This hub carries the undriven side of a hollow crawler wheel. A magnet shaft passes through it and turns independently. All positions are along the axle from the wheel's centre.

- Wheel shell: a 26 mm bore from 53 to 58 mm, an outer face 46 mm across at 58 mm, and six M3 threads on a 38 mm circle, which run through the wall into the hollow wheel. The joint must keep water out.
- Outer bearing, in the fixed cheek: 20 x 32 x 7 mm, its inner ring from 64 to 71 mm.
- Cheek: inner face at 64 mm; the wheel can float 0.4 mm toward it.
- Shaft: 10 mm, on a 10 x 19 x 5 mm bearing whose inward face is at 51 mm.
- Loads: 150 N from the magnet on the small bearing; about 150 N on the large one.
- Annual need: 20.

Two bearings and a sealed joint share one axis, so this is a lathe part, turned from both ends. Stainless 303 cuts well and needs no coating on its bearing seats.

A 25.96 mm spigot centres the hub in the shell, with an O-ring groove 2 mm wide at 55.5 mm. The O-ring does not seal the screw holes, so the six screws go in with medium threadlocker, which fills their threads and keeps water out there. The small bearing is pressed into the spigot's inner end, and 2.3 mm of metal remains between its seat and the groove. The large bearing is pressed on a 20 mm journal against a 23 mm shoulder. A 10.5 mm bore lets the shaft through without touching.

The 46 mm flange is 2.5 mm thick. Its screw heads are sunk 1 mm and so end at 62.5 mm, which leaves 1.1 mm to the cheek at full float. Bending at the journal is only 0.7 MPa (150 N at 3.5 mm from the shoulder); the bearings set the sizes.

The model, in CadQuery:

```python
"""Idle hub."""

import cadquery as cq

LEAD = 0.5  # lead-in of seats and shaft ends
GRIP = 0.01  # by which a seat is tighter than the bearing or pin pressed into it
JOURNAL_GRIP = 0.005  # by which a journal is larger than its bearing's bore (k5), or a small dowel than its reamed hole (m6)
HUB_SEAT, HUB_T, HUB_SCREWS, HUB_SINK = 58, 2.5, 6, 1
HUB_D, HUB_PCD, HUB_BEARING_X = 46, 38, 64
SPIGOT_D, SPIGOT_END = 26, 51
SEAL_Z = 55.5
SEAL_W = 2
SEAL_DEPTH = 1.2
HUB_SHOULDER_D = 23
HUB_BEARING = (20, 32, 7)  # 6804, rubber-sealed
SHAFT_BEARING = (10, 19, 5)  # 6800, rubber-sealed, which closes the idle hub
CLEAR = 3.4
SINK = 6

bore, outside, width = SHAFT_BEARING
spigot, journal = SPIGOT_D - 0.04, HUB_BEARING[0] + JOURNAL_GRIP
face, end = HUB_SEAT + HUB_T, HUB_BEARING_X + HUB_BEARING[2]
groove = SPIGOT_D - 2 * SEAL_DEPTH
seat = outside - GRIP

# half section, through points (diameter, z)
steps = [
    # spigot with its seal groove
    (seat + 2 * LEAD, SPIGOT_END),
    (spigot - 2 * LEAD, SPIGOT_END),
    (spigot, SPIGOT_END + LEAD),
    (spigot, SEAL_Z - SEAL_W / 2),
    (groove, SEAL_Z - SEAL_W / 2),
    (groove, SEAL_Z + SEAL_W / 2),
    (spigot, SEAL_Z + SEAL_W / 2),
    (spigot, HUB_SEAT),
    # flange
    (HUB_D, HUB_SEAT),
    (HUB_D, face),
    # shoulder and journal
    (HUB_SHOULDER_D, face),
    (HUB_SHOULDER_D, HUB_BEARING_X),
    (journal, HUB_BEARING_X),
    (journal, end - LEAD),
    (journal - 2 * LEAD, end),
    # shaft bore, relief and bearing seat
    (bore + 0.5, end),
    (bore + 0.5, SPIGOT_END + width + 1),
    (outside - 2.5, SPIGOT_END + width + 1),
    (outside - 2.5, SPIGOT_END + width),
    (seat, SPIGOT_END + width),
    (seat, SPIGOT_END + LEAD),
]

body = (
    cq.Workplane("XZ")
    .polyline([(d / 2, z) for d, z in steps])
    .close()
    .revolve(360, (0, 0, 0), (0, 1, 0))
)

# flange screws
result = (
    body.copyWorkplane(cq.Workplane("XY", origin=(0, 0, face)))
    .polarArray(HUB_PCD / 2, 0, 360, HUB_SCREWS)
    .cboreHole(CLEAR, SINK, HUB_SINK, HUB_T)
)
```
